In an overload clutch for tapping, this ring takes torque from the chuck and passes it to six 3.97 mm balls: up to 22 Nm forward and 29 Nm in reverse. With the chuck's end face as zero and forward positive, the chuck's two slots take lugs 10 mm wide, reaching back to -3.4 and 24.5 across. The housing stops on that face. Its bore is 27.3 from 1.5 to 4.7, behind which a lip leaves a 24.8 opening. An 18.99 mm shank turns inside the ring, and its 21 mm collar starts at 7.5. The balls lie at 4.5, and their centres move from 9.985 to 11.185 mm off the axis. From 5 forward, a pressure ring bored 22.4, with a 0.7 mm chamfer at the bore's rear edge, pushes them inward and rearward with up to 1,620 N in all. Yearly need: 3,000.

Balls slide in this ring's holes under load and its lugs are knocked by the chuck, so it is 16MnCr5, turned, case-hardened and ground.

In reverse each lug carries 29,000/2/9.65 = 1,500 N on about 10 mm² of side face, or 150 MPa. The face between the lugs lies 0.5 mm in front of the chuck, which leaves room for a root radius outside the slots.

The 27.36 mm band is pressed in with up to 0.06 mm of interference, and its rear shoulder rests on the lip, which takes the spring force. The band reaches 0.2 mm past the balls' middle, so a lifted ball is still driven across its full diameter. In front, a cage 22 mm across fits inside the pressure ring with 0.2 mm all round. It ends at 7.4, just short of the collar. The six holes are 4.1 mm, drilled radially while the outside is still plain.

CAD program (CadQuery, mm):

```python
"""Drive ring."""

import cadquery as cq

EDGE, ROOT_R = 0.3, 0.5  # small chamfers; inside corners of hardened pieces
LUG_W, LUG_END, HUB_D = 10, -3.4, 24.5  # two lugs
COLLAR_Z = 7.5
BALLS = 6
BALL_Z = 4.5
LIP_T = 1.5
PRESS_D = 27.3
PRESS_END = 4.7
DRIVE_D, DRIVE_BORE_D, HUB_Z = PRESS_D + 0.06, 19.06, 0.5  # pressed in, 0.06 tight
DRIVE_Z, CAGE_D, CAGE_END, CAGE_FOOT, BALL_HOLE_D = PRESS_END, 22, COLLAR_Z - 0.1, 0.6, 4.1

ring = (
    cq.Workplane("XZ")
    .polyline([
        (DRIVE_BORE_D / 2 + EDGE, LUG_END),
        (HUB_D / 2 - EDGE, LUG_END),
        (HUB_D / 2, LUG_END + EDGE),
        (HUB_D / 2, LIP_T),
        (DRIVE_D / 2 - 2 * EDGE, LIP_T),
        (DRIVE_D / 2, LIP_T + 2 * EDGE),
        (DRIVE_D / 2, DRIVE_Z),
        (CAGE_D / 2 + CAGE_FOOT, DRIVE_Z),
        (CAGE_D / 2, DRIVE_Z + CAGE_FOOT),
        (CAGE_D / 2, CAGE_END),
        (DRIVE_BORE_D / 2 + EDGE, CAGE_END),
        (DRIVE_BORE_D / 2, CAGE_END - EDGE),
        (DRIVE_BORE_D / 2, LUG_END + EDGE),
    ])
    .close()
    .revolve(360, (0, 0, 0), (0, 1, 0))
)

# two lugs stay
beside_lugs = (
    cq.Workplane("YZ", origin=(0, 0, HUB_Z - HUB_D / 2))
    .rarray(LUG_W + HUB_D, 1, 2, 1)
    .rect(HUB_D, HUB_D)
    .extrude(HUB_D, both=True)
    .edges("|X")
    .fillet(ROOT_R)
)
ring = ring.cut(beside_lugs)

ball_hole = cq.Workplane("YZ", origin=(0, 0, BALL_Z)).circle(BALL_HOLE_D / 2).extrude(DRIVE_D)
for k in range(BALLS):
    ring = ring.cut(ball_hole.rotate((0, 0, 0), (0, 0, 1), 360 * k / BALLS))

result = ring
```
